Each side of a robot's domed head carries a round ear with a fin above it. We need the white base part of that ear, one shape for both sides.

Datum: the ear's axis where it leaves the head, 1,319 above the ground, rising 26° from level; y runs up the head.
- The head is round in plan, and the datum lies 272 from its upright axis. Its profile has radius 800 here, then 285 from 23 higher. A flat is sunk 4 into it round the axis, with 3.4 holes through its wall at (±27, 20) and (0, -45). The wall is formed from sheet: drawn as 3 mm, it comes out 2.1 to 4.9 thick.
- A light ring, 168 outside, lies on the part 5 above the datum. The camera in the cap over the ring dips 2 below the part's face, 24 from the axis, so it needs a 50 opening in the middle, which its cable shares.
- The fin houses a radio antenna, 76 x 14. A flat plate closes the fin's rear; it lies at 36° to the ear's face, 13 behind it at the tip.
- Nothing may stand higher than 1,550 above the ground.

Sun, rain, -10 to 50 °C. 300 a year.

It needs a clean visible skin, a hollow fin and screw bosses on its back. A formed sheet can't grow bosses, and a printed part would need sealing and paint. The part is small, so an injection mould is bearable. White ASA stands the sun unpainted and lets the antenna's signal through.

The outline is a teardrop: a round of radius 88, which frames the 168 ring, runs up to a tip of radius 14. The tip is 192 above the axis, about 1,490 above the ground. The wall is 2.5 throughout, with 2° of draft and edges rounded by 3.5, so it leaves the mould in one straight pull. The rim follows the head and the flat closing plate.

A 56 hole in the face clears the camera's back edge by 4 and lets its cable through. Three bosses, 7.5 across, stand on the head's flat over its holes. Tapping screws of 2.9 x 9.5 from inside the head bite 6.5 into pilots 7.2 deep, which end 1.8 under the face. That holds only where the head's wall is 3 thick: at 4.9 they bite just 4.6, and at 2.1 they go 7.4 deep and strike the pilots' ends. So the wall must be measured at each hole before the ear goes on. Where it is thicker than 3, it is spot-faced from inside, 8 across, down to 3; where it is thinner than 2.5, a 1 mm washer goes under the screw's head.

CAD program (FreeCAD, mm):

```python
"""Ear plate."""

import math
import FreeCAD as App
import Part
from FreeCAD import Vector

# the head is drawn in the robot's axes; its front is -y, and bearings run from the front toward +x
HEAD_R, HEAD_Z = 348, 1064
HEAD_ARCS = ((800, 7, 28), (285, 28, 72))  # radius, lean at its start and at its end
EAR_Z, EAR_R, EAR_FACE = 1319, 88, 5
EAR_PAD = 4
EAR_BORE = 56
EAR_WALL, EAR_EDGE, EAR_DRAFT, EAR_DEPTH = 2.5, 3.5, 2, 80
FIN_L = 178
FIN_R = 14
FIN_T = 13
FIN_TAPER = 36
EAR_SCREWS = ((-27, 20), (27, 20), (0, -45))
TAPPING_PILOT, EAR_PILOT_L, EAR_BOSS = 2.3, 7.2, 7.5


def sin(angle):
    return math.sin(math.radians(angle))


def cos(angle):
    return math.cos(math.radians(angle))


def toward(bearing):
    return Vector(sin(bearing), -cos(bearing), 0)


def facing(origin, normal):
    """A place with its z along the normal, and its x level."""
    level = Vector(0, 0, 1).cross(normal)
    return App.Placement(origin, App.Rotation(level, normal.cross(level), normal, "ZXY"))


def on_arc(centre, radius, lean):
    return centre + Vector(0, cos(lean), sin(lean)) * radius


def head_arcs():
    """Centre, radius and leans of the head's arcs; the last closes the crown."""
    point, arcs = Vector(0, HEAD_R, HEAD_Z), []
    for radius, a, b in (*HEAD_ARCS, (None, HEAD_ARCS[-1][2], 90)):
        radius = radius or point.y / cos(a)
        centre = on_arc(point, -radius, a)
        arcs.append((centre, radius, a, b))
        point = on_arc(centre, radius, b)
    return arcs


def on_head(z, bearing):
    centre, radius, _, _ = next(arc for arc in head_arcs() if z <= arc[0].z + arc[1] * sin(arc[3]))
    lean = math.degrees(math.asin((z - centre.z) / radius))
    return facing(toward(bearing) * (centre.y + radius * cos(lean)) + Vector(0, 0, z),
                  toward(bearing) * cos(lean) + Vector(0, 0, sin(lean)))


def dome(inset):
    """The head as one solid, so far inside the skin, drawn on a little past the rim."""
    edges = []
    for k, (centre, radius, a, b) in enumerate(head_arcs()):
        if k == 0:
            a -= 1
        points = [on_arc(centre, radius - inset, lean) for lean in (a, (a + b) / 2, b)]
        if k == 0:
            start = points[0]
        edges.append(Part.Arc(*points).toShape())
    crown = points[-1]
    foot = Vector(0, 0, start.z)
    edges.append(Part.makeLine(crown, foot))
    edges.append(Part.makeLine(foot, start))
    return Part.Face(Part.Wire(edges)).revolve(Vector(0, 0, 0), Vector(0, 0, 1), 360)


TO_EAR = on_head(EAR_Z, 90).inverse()


def padded_dome(inset):
    head = dome(inset).transformed(TO_EAR.toMatrix())
    return head.cut(Part.makeCylinder(2 * EAR_R, 20, Vector(0, 0, -EAR_PAD - inset)))


def teardrop(radius, tip, z):
    lean = math.degrees(math.asin((radius - tip) / FIN_L))
    up = Vector(0, 0, 1)
    low, high = Vector(0, 0, z), Vector(0, FIN_L, z)
    side = Vector(cos(lean), sin(lean), 0)
    other = Vector(-cos(lean), sin(lean), 0)
    return Part.Wire([
        Part.makeCircle(radius, low, up, 180 - lean, 360 + lean),
        Part.makeLine(low + side * radius, high + side * tip),
        Part.makeCircle(tip, high, up, lean, 180 - lean),
        Part.makeLine(high + other * tip, low + other * radius),
    ])


FIN_BACK = App.Placement(Vector(0, FIN_L + FIN_R, EAR_FACE - FIN_T),
                         App.Rotation(Vector(1, 0, 0), 180 + FIN_TAPER))  # its y runs down the fin


def ear_body(inset):
    """A round boss that runs up into a fin, so far inside its skin."""
    top = EAR_FACE - inset
    outlines = []
    for depth in (0, EAR_DEPTH):
        grow = depth * sin(EAR_DRAFT) - inset
        outlines.append(teardrop(EAR_R + grow, FIN_R + grow, top - depth))
    body = Part.makeLoft(outlines, True, True)
    rim = [e for e in body.Edges if e.CenterOfMass.z > top - 0.01]
    return body.makeFillet(EAR_EDGE - inset, rim)


def under_ear():
    """What the ear plate's rim lies on: the head, and the fin's back."""
    back = Part.makeBox(400, 400, 200, Vector(-200, -100, 0))
    return [padded_dome(-0.02), back.transformed(FIN_BACK.toMatrix())]


def ear_room():
    bore = Part.makeCylinder(EAR_BORE / 2, 2 * EAR_WALL, Vector(0, 0, EAR_FACE - 2 * EAR_WALL))
    room = ear_body(EAR_WALL).fuse(bore)
    for x, y in EAR_SCREWS:
        foot = Vector(x, y, -EAR_PAD)
        boss = Part.makeCone(EAR_BOSS / 2 - 0.2, EAR_BOSS / 2, EAR_PAD + EAR_FACE - EAR_WALL, foot)
        pilot = Part.makeCylinder(TAPPING_PILOT / 2, EAR_PILOT_L, foot)
        room = room.cut(boss.cut(pilot)).fuse(pilot)
    return room.removeSplitter()


ear = ear_body(0)
for tool in [ear_room(), *under_ear()]:
    ear = ear.cut(tool)

result = ear.removeSplitter()
Part.show(result)
```
